This gear turns a reducer's output into the travel of a slide. Heights are from its lower face.

The rack is helical, module 2, 20°, right-handed at 19.53°. Its teeth repeat every 6.667 mm, and it spans −3 to 21 mm in height. One turn must move it 166.7 mm. The beam's surface lies at −2 mm, so nothing may hang below the gear. The shaft comes from above and ends at 6.5 mm. It is 30.03 to 30.04 mm thick and has an 8 mm key standing 3 mm proud and an M8 thread in its end. Above, the gear stops against a nut at 36 mm.

It carries 36 N m rated and 108 N m peak, in both directions, at 400 rpm. The rack is hardened and open to light dust. 300 are needed a year.

The feed gives the tooth count: 166.7 / 6.667 = 25, and a pitch radius of 26.5 mm. A right-handed rack needs a left-handed pinion.

The teeth are 26 mm wide and overlap the rack by 21 mm. At peak they carry 4.05 kN, or roughly 4,050 / (21 × 2 × 0.34) = 280 MPa at the root if one tooth took it all. I use 42CrMo4, induction hardened, with the flanks ground to run on a hardened rack.

Above the teeth a 44 mm hub reaches the nut. It is smaller than the 48 mm root circle, so the hob runs out freely. The bore is ground to 30.00 to 30.01 mm, which makes the shrink fit 0.02 to 0.04 mm tight, and the broached keyway backs it up.

A recess below, 38 mm across and 6 mm deep, hides the end washer and its screw from the beam.

The part in build123d (millimetres):

```python
"""Pinion. Left-handed; the keyway and, at the lower face, one tooth lie along x."""

import math
from build123d import *

EDGE = 0.5  # edge break and lead-in
PRESSURE_ANGLE, ROOT_ROUND = 20, 0.38  # ISO 53
RACK_M, HELIX = 2, 19 + 31 / 60 + 42 / 3600
RACK_L = 1000
RACK_TEETH = 150
RACK_PITCH = RACK_L / RACK_TEETH
PINION_TEETH, PINION_W, PINION_L, PINION_HUB_D, PINION_BACKLASH = 25, 26, 36, 44, 0.08
PINION_R = PINION_TEETH * RACK_PITCH / (2 * math.pi)
PINION_RECESS_D, PINION_RECESS = 38, 6
KEY_W = 8
KEY_RISE = 3.3
SHAFT_D = 30
LEAN = math.tan(math.radians(HELIX))
BOTTOM = (Align.CENTER, Align.CENTER, Align.MIN)


def polar(radius, angle):
    return radius * math.cos(math.radians(angle)), radius * math.sin(math.radians(angle))


def at(origin, normal):
    """A place whose z points along normal: a hole there goes in against it."""
    return Plane(origin=origin, z_dir=normal).location


def down(points, z):
    return [at((x, y, z), (0, 0, -1)) for x, y in points]


def flank(module, teeth, radii, backlash, helix=0):
    """Radius and half tooth angle along an involute flank, in the plane of rotation."""
    pitch_r = module * teeth / 2 / math.cos(math.radians(helix))
    pressure = math.atan(math.tan(math.radians(PRESSURE_ANGLE)) / math.cos(math.radians(helix)))
    base_r = pitch_r * math.cos(pressure)
    half = math.pi / (2 * teeth) - backlash / (2 * pitch_r) + math.tan(pressure) - pressure
    rolls = [math.acos(min(base_r / r, 1)) for r in radii]
    return [(r, math.degrees(half - math.tan(roll) + roll)) for r, roll in zip(radii, rolls)]


def gear_outline(module, teeth, backlash, helix=0):
    """Involute teeth with rounded roots; one tooth points along x."""
    pitch_r = module * teeth / 2 / math.cos(math.radians(helix))
    start = pitch_r - module * (0.55 if teeth < 20 else 0.75)
    side = flank(module, teeth, [start + (pitch_r + module - start) * k / 5 for k in range(6)], backlash, helix)
    step, root_r = 360 / teeth, pitch_r - 1.25 * module
    foot = side[0][1] + math.degrees(ROOT_ROUND * module / root_r)
    with BuildSketch() as outline:
        with BuildLine():
            for k in range(teeth):
                rise = [polar(r, k * step - a) for r, a in side]
                fall = [polar(r, k * step + a) for r, a in reversed(side)]
                Spline(rise)
                ThreePointArc(rise[-1], polar(pitch_r + module, k * step), fall[0])
                Spline(fall)
                root = CenterArc((0, 0), root_r, k * step + foot, step - 2 * foot)
                TangentArc(root @ 0, fall[-1], tangent=-(root % 0))
                TangentArc(root @ 1, polar(start, (k + 1) * step - side[0][1]), tangent=root % 1)
        make_face()
    return outline.sketch


with BuildPart() as pinion:
    outline = gear_outline(RACK_M, PINION_TEETH, PINION_BACKLASH, HELIX).face()
    add(Solid.extrude_linear_with_rotation(outline, (0, 0, 0), (0, 0, PINION_W), -math.degrees(PINION_W * LEAN / PINION_R)))
    with Locations((0, 0, PINION_W)):
        Cylinder(PINION_HUB_D / 2, PINION_L - PINION_W, align=BOTTOM)
    with Locations(down([(0, 0)], 0)):
        CounterBoreHole(SHAFT_D / 2, PINION_RECESS_D / 2, PINION_RECESS, PINION_L)
    chamfer(pinion.edges().group_by(Axis.Z)[-1], EDGE)
    Box(SHAFT_D / 2 + KEY_RISE, KEY_W, PINION_L, align=(Align.MIN, Align.CENTER, Align.MIN), mode=Mode.SUBTRACT)

result = pinion.part
```
